Four fins stand a quarter turn apart on a dummy drone that slides in a steel tube. They guide its tail and are its landing feet. Four are needed a year. Stations run from the body's front face.

- ABS body, 70 mm across, tapering behind station 440 and ending at 480. Each slot is 10.4 mm wide and 6 mm deep, with 86 mm of straight length centred at 390.
- Tube bore 175.2 mm, with a square-cut mouth that the fins must ride over when pushed in tail first.
- A rubber ring, 138 to 167 mm across, stops the fins at station 535.
- Inside that ring stands a cone, 128 mm across at its base; its tip is at station 508. Nothing may touch it.
- Landing load up to 2 kN, shared by the four.
- A sideways knock of 150 N at the rear end.

The stop lies 55 mm behind the body, so the fin sweeps back to reach it. Its root is 100 mm long, and its rear end stands 195 mm behind the root's front. The lower edge rises to 34 mm above the body there, so the heel lands at the rubber ring's inner edge and outward, clear of the cone.

The tip stands 51 mm above the body. Opposite fins then span 172 mm and leave about 3 mm in the bore. The rear corner is ramped at 30 degrees, 6 mm deep, to climb the tube's lip.

I use 10 mm ABS sheet. A 150 N knock at the heel, 95 mm behind the root, bends a section about 51 × 10 mm to 17 MPa, well under the strength of ABS. An even landing puts 500 N on each heel.

One flat cut gives outline and tenon together. The tenon, 86 mm long and 5.5 mm deep, is cemented in the slot. Exposed corners have a 3 mm radius.

The part in CadQuery (millimetres):

```python
"""Tail fin. x runs aft from the root's front, which lies at station 340, and y outward from the body's surface."""

from math import radians, tan
import cadquery as cq

BODY_D = 70
SPAN = 172
VANE_T, VANE_CORNER_R, TENON_H = 10, 3, 5.5
VANE_H = (SPAN - BODY_D) / 2
RAMP_ANGLE = 30
FIN_RAMP = 6
FIN_ROOT = 100
FIN_SWEEP = 60
FIN_LEN = 195
FIN_HEEL = 17
FIN_TENON = 86


def ramp(end, depth):
    """The two corners of the ramp at a tip's rear end."""
    return [(end, VANE_H - depth), (end - depth / tan(radians(RAMP_ANGLE)), VANE_H)]


corners = [(FIN_LEN, VANE_H - FIN_HEEL), *ramp(FIN_LEN, FIN_RAMP), (FIN_SWEEP, VANE_H)]

tenon = (
    cq.Workplane("XY")
    .box(FIN_TENON, TENON_H, VANE_T, centered=(True, False, False))
    .translate((FIN_ROOT / 2, -TENON_H, 0))
)

plate = (
    cq.Workplane("XY")
    .polyline([(FIN_ROOT, 0), *corners, (0, 0)])
    .close()
    .extrude(VANE_T)
    .edges("|Z")
    .edges("not <Y")
    .fillet(VANE_CORNER_R)
    .union(tenon)
)

result = plate
```
